At each end of an unmanned aircraft's centre wing a rib closes the section and locates the removable outer panel. That makes 48 a year. Heights are from the chord plane, y is aft from the datum.

The section here runs from y = -76 to 518, with the skins' insides at most 47 above and 16 below the chord plane. The rib is bonded to both skins and to an 80 × 50 box spar, centred at y = 140, z = 16.5, which ends in it.

The panel brings:
- a tongue, 8 × 43, at y = 250, z = 16.2, carried by other ribs and not to be touched by this one
- two 8 mm pins, at y = -25, z = 9 and y = 350, z = 13, which slide into metal bushes of 12 mm outside diameter, bonded in this rib
- a plug, at y = 41, z = 9, whose socket, 26 × 12, is bonded in this rib

Twist of the panel at 3.8 g puts 230 N up or down on each pin.

With the tongue carried elsewhere, this rib mainly has to hold the panel's angle. It is cut from 3 mm aluminium 6061-T6. A pin load of 230 N on a 12 mm bush is 6.4 MPa there, which the metal takes easily. Sanded and degreased, the rib also bonds to skins and spar along its whole edge, and laser cutting gives the outline and all openings at once.

Both pin holes sit at mid-height of the section, with at least 12 mm of metal above and below.

The eye for the box is 80.4 × 50.4 mm, a 0.2 mm glue line all round. It leaves bridges of only 4 to 7 mm to the skins, but the spar fills the eye and is bonded in it.

The tongue's slot is 9.3 × 44.3 mm, more than 0.6 mm clear on every side, so a bending panel doesn't load the rib there. The rib stops 22 mm short of the trailing edge, where the section is too thin for it.

The tongue's slot is the weak spot. It leaves only 3.8 mm of metal above and 4.6 mm below, nothing fills it, and the rear pin's load must cross it to reach the spar. 230 N at 100 mm is 23 N m, or 470 N along each bridge: 41 MPa in the upper one. Its share of the 230 N also bends it, by some 68 MPa. That makes about 110 MPa, against a yield point of 240. This is why the rib isn't plywood: 6 mm of birch would see about 55 MPa there, and bears about 40. The price is weight, 163 g for each rib instead of about 80.

CAD program (CadQuery, mm):

```python
"""End rib, laid flat: the brief's y runs along X and its heights along Y, from the same datum; the plate is centred on Z = 0."""

import math
import cadquery as cq

BOND = 0.15  # glue line
END_RIB = 3  # aluminium 6061-T6; plywood would be too weak above and below the tongue's slot
WING_TE = 518
SKIN = 1
BREAK_X = 900
APEX_Y = -356
APEX_ROUND = 130
CENTRE_SWEEP = 0.308
UPPER, LOWER = (0.19, 0.235), (0.085, 0.03)
BOX = (80, 50)
BOX_CORNER = 1
BOX_Y = 140
BOX_Z = 16.5
BOX_BOND = 0.2
SPAR_Y = 250
SPAR_Z = 16.2
SPAR_PLATE = 8
TONGUE_DEPTH = 43
PINS = ((-25, 9), (350, 13))
PLUG_Y = 41
PIN_BUSH = 12
PLUG = (26, 12)
HARNESS_Z = 9


def depth(le, te, foil, y):
    """Height of the mould line over the chord plane at y."""
    chord = te - le - SKIN
    s = min(max((y - le - SKIN) / chord, 0), 1)
    return chord * math.sqrt(s) * (1 - s) * (foil[0] * (1 - s) + foil[1] * s) + 0.1 * s


def foil_side(le, te, foil, inset, start, end):
    """Points that lie inset inside the mould line from y = start to end."""
    u0, u1 = (math.sqrt(y - le) for y in (start, end))
    ys = [le + (u0 + (u1 - u0) * k / 12) ** 2 for k in range(13)]
    return [
        (y, depth(le, te, foil, y) - inset * math.hypot(1, depth(le, te, foil, y + 1) - depth(le, te, foil, y)))
        for y in ys
    ]


def centre_le(x):
    return APEX_Y + CENTRE_SWEEP * math.hypot(x, APEX_ROUND)


def rib_blank(le, te, thickness):
    """A flat piece, centred on z = 0."""
    top = foil_side(le, te, UPPER, BOND, le + 7, te - 22)
    bottom = [(y, -z) for y, z in reversed(foil_side(le, te, LOWER, BOND, le + 7, te - 22))]
    knots = list(range(13))
    return (
        cq.Workplane("XY", origin=(0, 0, -thickness / 2))
        .spline(top, parameters=knots)
        .lineTo(*bottom[0])
        .spline(bottom[1:], parameters=knots, includeCurrent=True)
        .close()
        .extrude(thickness)
    )


def rib_slot(y, z, width, height):
    return cq.Workplane("XY", origin=(y, z, 0)).box(width + 0.3, height + 0.3, 2 * END_RIB)


def box_eye():
    return (
        cq.Workplane("XY", origin=(BOX_Y, BOX_Z, 0))
        .box(*(v + 2 * BOX_BOND for v in BOX), 2 * END_RIB)
        .edges("|Z")
        .fillet(BOX_CORNER)
    )


def pin_holes():
    return (
        cq.Workplane("XY", origin=(0, 0, -END_RIB))
        .pushPoints(PINS)
        .circle((PIN_BUSH + 0.2) / 2)
        .extrude(2 * END_RIB)
    )


def make_end_rib():
    return (
        rib_blank(centre_le(BREAK_X), WING_TE, END_RIB)
        .cut(box_eye())
        .cut(rib_slot(SPAR_Y, SPAR_Z, SPAR_PLATE + 1, TONGUE_DEPTH + 1))
        .cut(pin_holes())
        .cut(rib_slot(PLUG_Y, HARNESS_Z, *PLUG))
    )


result = make_end_rib()
```
